The jaw carries a customer's finger and slides radially in an air gripper. We need 3,000 a year. Heights (mm) are from the guide's face, radii from the gripper's centre, jaw shut.

The aluminium guide, radius 36, has a slot 8.08 wide, opening to 16.4 between heights -5.96 and -12.04. A steel cam drives the jaw 4.2 outward. Its T-slot leans 40° to the centre line, inward toward the front: floor at radius 11.45 at height -12, 10 wide, 3.08 deep, round sides, then lips up to 3.1 thick with a 3.4 gap. The cam's front is at -7.5. It pushes forward with 231 N and pulls back with 188 N.

Keep under the end plate at -2 inside radius 13.5, and outside the 11.4 centre tube. The finger needs an 8 h9 wide seat at height 9, two M4 threads 12 apart about radius 25, and a 3 H9 cross key. It sees 142 N, 30 above the seat. An optional dust cover has a lip for a 1.5 × 0.8 groove at height 4.5 to 6.

A finger load of 142 N at 48 mm above the slide's middle tips the jaw with 6.8 N m. Wings 16 mm wide, 6 thick and 19.5 long take it. The hook's grooves shorten their sole to 15.5 mm, and about 11 mm of that is still in the guide at full stroke. On the 7.3 mm of width that the slot's two lips cover, the edge pressure is then 6 × 6,800/(7.3 × 11²) = 46 MPa, far below the aluminium's yield of about 240 MPa. C45 is milled, then hardened and ground on slide and hook, because both rub every cycle; the M4 threads stay soft.

The inner end is a hook with a 40° ramp and a T-head 3 mm thick. The cam's floor pushes on the ramp, its lips pull behind the head. The web between them is 3 mm wide, to pass the 3.4 mm gap. Pulling back, it carries 188/sin 40° = 293 N on about 17.6 mm², or 17 MPa. Its roots have a 0.5 mm radius so that they don't crack in the quench.

Small reliefs above the wings let the grinding wheel run out. The hook ends at height -2.5, clear of the end plate, and at radius 6.5, clear of the tube. The finger seat is 21 mm long.

CAD program (build123d, mm):

```python
"""Jaw. Origin: on the sole, under the cross slot."""

import math
from collections import namedtuple
from build123d import *

EDGE, LEAD = 0.3, 0.5  # chamfers: a broken edge, a lead-in
DRILL_POINT = 140  # carbide drills
Thread = namedtuple("Thread", "d pitch drill")
M4 = Thread(4, 0.7, 3.3)
DRILL_PAST = 3  # pitches drilled beyond a blind thread
WEDGE = 40
WEDGE_TAN = math.tan(math.radians(WEDGE))
JAW_R, JAW_L, JAW_W, JAW_PROUD, JAW_CORNER = 25, 21, 8, 9, 0.8
FINGER_PITCH, FINGER_TAP, KEY_W, KEY_DEPTH = 12, 8, 3, 2
COVER_GROOVE_Z, COVER_GROOVE_W, COVER_GROOVE_DEPTH = 4.5, 1.5, 0.8
SOLE_Z, WING_W, WING_T, WING_BEVEL = -12, 16, 6, 0.7
WING_START_R, NECK_RELIEF_Z, NECK_RELIEF = 16, 6.1, 0.3  # the relief lets the wheel run out above the wings
JAW_H = JAW_PROUD - SOLE_Z
RAMP_R, HOOK_TIP_R, HOOK_H = 11.5, 6.5, 9.5  # the ramp meets the sole at RAMP_R
HEAD_T, HOOK_GROOVE_W, WEB_W, WEB_ROOT_R = 3, 3.5, 3, 0.5  # the T-head that the cam grips
TIP_LEAD = 0.6
UP = (Align.CENTER, Align.CENTER, Align.MIN)
DOWN = (Align.CENTER, Align.CENTER, Align.MAX)


def turned(*points):
    """A solid of revolution through (diameter, z) points."""
    with BuildPart() as solid:
        with BuildSketch(Plane.XZ):
            Polygon(*[(d / 2, z) for d, z in points], align=None)
        revolve(axis=Axis.Z)
    return solid.part


def point_length(d):
    return d / 2 / math.tan(math.radians(DRILL_POINT / 2))


def drill_depth(thread, depth):
    return depth + DRILL_PAST * thread.pitch


def tapped_hole(thread, depth, sink=None):
    """A countersunk blind thread down from z = 0."""
    sink, drilled = sink or thread.d + 2 * EDGE, drill_depth(thread, depth)
    return turned((0, 0), (sink, 0), (thread.d, (thread.d - sink) / 2), (thread.d, -depth), (thread.drill, -depth), (thread.drill, -drilled), (0, -drilled - point_length(thread.drill)))


def ramp_plane(r, z, turn=0):
    """A plane square to a jaw's ramp, for a piece whose origin lies at (r, z); its x points out of the ramp, into the T-head."""
    return Plane(Rot(0, 0, turn) * Pos(RAMP_R - r, 0, SOLE_Z - z) * Rot(0, -WEDGE, 0))


def wing_outline():
    start, end = WING_START_R - JAW_R, JAW_L / 2
    half = [(start, WING_W / 2), (end - WING_BEVEL, WING_W / 2), (end, JAW_W / 2)]
    return [(x, -y) for x, y in half] + half[::-1]


def hook_grooves():
    """The room on both sides of the T-head: the head's edges are chamfered, and the web's roots are round for the quench."""
    side, back = JAW_W / 2, HEAD_T + HOOK_GROOVE_W
    with BuildSketch() as grooves:
        Polygon((-LEAD, side - 2 * LEAD), (2 * LEAD, side + LEAD), (HEAD_T - 2 * LEAD, side + LEAD), (HEAD_T, side - LEAD), (HEAD_T, WEB_W / 2), (back, WEB_W / 2), (back, WING_W), (-LEAD, WING_W), align=None)
        fillet(grooves.vertices().group_by(Axis.Y)[0], WEB_ROOT_R)
        mirror(about=Plane.XZ)
    return grooves.sketch


tip = HOOK_TIP_R - JAW_R
with BuildPart() as jaw:
    with BuildSketch(Plane.XY.offset(WING_T)):
        RectangleRounded(JAW_L, JAW_W, JAW_CORNER)
    extrude(amount=JAW_H - WING_T)
    chamfer(jaw.edges().group_by(Axis.Z)[-1], EDGE)
    with BuildSketch():
        Polygon(*wing_outline(), align=None)
    extrude(amount=WING_T)
    # Hook: a ramp, and a groove on each side that leaves a T-head
    with BuildSketch(Plane.XZ):
        Polygon((RAMP_R - JAW_R, 0), (0, 0), (0, HOOK_H), (tip, HOOK_H), (tip, (RAMP_R - HOOK_TIP_R) / WEDGE_TAN), align=None)
    extrude(amount=JAW_W / 2, both=True)
    # Lead-ins: the hook's tip between the guide's lips, and the wings under them
    chamfer(jaw.edges().filter_by(Axis.Z).group_by(Axis.X)[0], TIP_LEAD)
    chamfer(jaw.edges().filter_by(Axis.Y).filter_by(lambda e: abs(e.center().Z - WING_T) < 1e-6).group_by(Axis.X)[0], LEAD)
    with BuildSketch(ramp_plane(JAW_R, SOLE_Z)):
        add(hook_grooves())
    extrude(amount=JAW_H, both=True, mode=Mode.SUBTRACT)
    with Locations(*[(0, side * JAW_W / 2, NECK_RELIEF_Z) for side in (-1, 1)]):
        Box(JAW_L + 4, 2 * NECK_RELIEF, COVER_GROOVE_W, align=UP, mode=Mode.SUBTRACT)
    # Groove round the jaw, below the finger's seat, for the lip of an optional dust cover
    with BuildSketch(Plane.XY.offset(COVER_GROOVE_Z - SOLE_Z)):
        Rectangle(JAW_L + 2, JAW_W + 2)
        RectangleRounded(JAW_L - 2 * COVER_GROOVE_DEPTH, JAW_W - 2 * COVER_GROOVE_DEPTH, JAW_CORNER, mode=Mode.SUBTRACT)
    extrude(amount=COVER_GROOVE_W, mode=Mode.SUBTRACT)
    with Locations((0, 0, JAW_H)):
        Box(KEY_W, WING_W, KEY_DEPTH, align=DOWN, mode=Mode.SUBTRACT)
        with GridLocations(FINGER_PITCH, 0, 2, 1):
            add(tapped_hole(M4, FINGER_TAP), mode=Mode.SUBTRACT)

result = jaw.part
```
